A cable chain hangs beside the steel column of a welding machine, and this part holds its fixed end halfway up. The column's side wall is flat and 8 mm thick. Measured from the column's rear face, the chain reaches from 110 mm behind it to 140 mm in front, 250 mm in all. The chain's back must stand 50 mm off the wall, so that its loop hangs at the right width. The chain's foot takes two M6 screws, 120 mm apart about the chain's middle and 55 mm below its upper end. Chain and leads pull down with about 500 N. The hall is dry but dusty, and 40 are needed a year.

The part is a spacer, 50 mm thick, that must also back the chain over its full width, including the 110 mm that stick out behind the column. A 250 mm length of rectangular tube, 120 × 50 × 6 mm, does both: its narrow side sets the distance, and its broad side faces the chain. It lies across the column and is welded to the wall where the two overlap.

S235 tube only needs sawing, drilling and tapping. A folded bracket would need bends to reach the same depth. The load is small: 500 N at less than 100 mm from the wall is under 50 N·m.

The 6 mm wall gives the two M6 screws six pitches of thread, so no nuts are needed inside the tube. The threads sit 5 mm above the tube's middle, which puts its upper edge level with the chain's end.

The part in build123d (millimetres):

```python
"""Chain post. x points up and y away from the column, whose wall is at y = -25; z runs forward from the tube's rear end, 110 behind the column's rear face."""

from build123d import *

BACK = (0, 1, 0)
UP = (0, 0, 1)
BOTH = (-1, 1)
LIFT_CHAIN_W = 250
CHAIN_POST = (120, 50, 6)
CHAIN_END_HOLE = 55
CHAIN_END_PITCH = 120
HANGING = (Align.CENTER, Align.CENTER, Align.MAX)
CUT = Mode.SUBTRACT


def on(point, face=UP, x=None):
    """The place at a point whose z looks along face."""
    return Location(Plane(point, x_dir=x, z_dir=face))


def holes(d, points, depth, face=UP):
    """Holes from points on a face, to a flat floor or right through."""
    with Locations(*[on(p, face) for p in points]):
        Cylinder(d / 2, depth, align=HANGING, mode=CUT)


def box_section(w, h, wall, length):
    """A rectangular hollow section along z."""
    with BuildSketch() as section:
        RectangleRounded(w, h, 2 * wall)
        RectangleRounded(w - 2 * wall, h - 2 * wall, wall, mode=CUT)
    extrude(section.sketch, length)


with BuildPart() as part:
    box_section(*CHAIN_POST, LIFT_CHAIN_W)
    holes(6, [(CHAIN_POST[0] / 2 - CHAIN_END_HOLE, CHAIN_POST[1] / 2, (LIFT_CHAIN_W + s * CHAIN_END_PITCH) / 2) for s in BOTH], CHAIN_POST[2], BACK)

result = part.part
```
